A network card's controller gives off 7 W and has no fan of its own. Sizes in mm from the chip's centre, z up from this part's underside:
- Heat enters through a soft pad, 20 x 20, at the centre.
- Host air: 1.5 m/s along x, 55 °C. The part may run up to 35 K above it.
- Four sprung pins on a 41.7 square hold it down with 25 N in all. Shanks 3.0; springs 4.3 outside, seated at z 2; heads 6.4 across, from z 8.8 to 10.3, which must move freely.
- Room: x −40.2 to 52.4, y −28.9 to 27.2, up to z 11.6.
- Mass at most 50 g.
- Yearly number: 20,000.

With air along x, straight fins along x are the obvious form, and they are also what an extrusion gives. I use 6063 aluminium, sawn to 78 mm and anodised black.

The section is 50.1 mm wide and 10 mm high, with a 2 mm base and 13 fins at 4.1 mm. The fins taper from 1.2 to 0.9 mm and have rounded roots for the extrusion die. Their sides offer about 15,000 mm². At an assumed 15 W/m²K, 7 W raises them by 31 K, within the 35 K but to be tested. The mass is about 42 g; copper would make it 140 g.

The pins fall among the fins, so four seats of 9.2 mm are milled down to the base, with 3.2 mm holes through it. They clear the heads by 1.4 mm all round. They break out through the outer fins and leave about 0.3 mm of the third fin standing just below its rounded tip.

CAD program (FreeCAD, mm):

```python
"""Heat sink."""

import FreeCAD as App
import Part
from FreeCAD import Vector

HOLE_D = 3.2
SINK_L, SINK_H, SINK_BASE = 78, 10, 2
FINS, FIN_PITCH, FIN_TIP, FIN_ROOT = 13, 4.1, 0.9, 1.2
PIN_PITCH = 41.7
SEAT_D = 9.2  # leaves a wall on the third fin


def sink_section():
    """Base and tapered fins; the outer fins are flat outside."""
    corners = []
    for i in range(FINS):
        y = ((FINS - 1) / 2 - i) * FIN_PITCH
        corners += [(y + FIN_ROOT / 2, SINK_BASE), (y + FIN_TIP / 2, SINK_H),
                    (y - FIN_TIP / 2, SINK_H), (y - FIN_ROOT / 2, SINK_BASE)]
    half = corners[1][0]
    return [(half, 0), *corners[1:-1], (-half, 0)]


points = [Vector(-SINK_L / 2, y, z) for y, z in sink_section()]
section = Part.Face(Part.makePolygon(points + points[:1]))
sink = section.extrude(Vector(SINK_L, 0, 0))

# round roots and bottom corners, then the fin tips
sink = sink.makeFillet(0.4, [e for e in sink.Edges
                             if e.BoundBox.XLength > SINK_L / 2
                             and e.CenterOfMass.z < SINK_H - 0.01])
sink = sink.makeFillet(0.3, [e for e in sink.Edges
                             if e.BoundBox.XLength > SINK_L / 2
                             and e.CenterOfMass.z > SINK_H - 0.01])

holes = []
for x in (-PIN_PITCH / 2, PIN_PITCH / 2):
    for y in (-PIN_PITCH / 2, PIN_PITCH / 2):
        holes.append(Part.makeCylinder(HOLE_D / 2, SINK_H, Vector(x, y, -1)))
        holes.append(Part.makeCylinder(SEAT_D / 2, SINK_H, Vector(x, y, SINK_BASE)))

result = sink.cut(holes).removeSplitter()
Part.show(result)
```
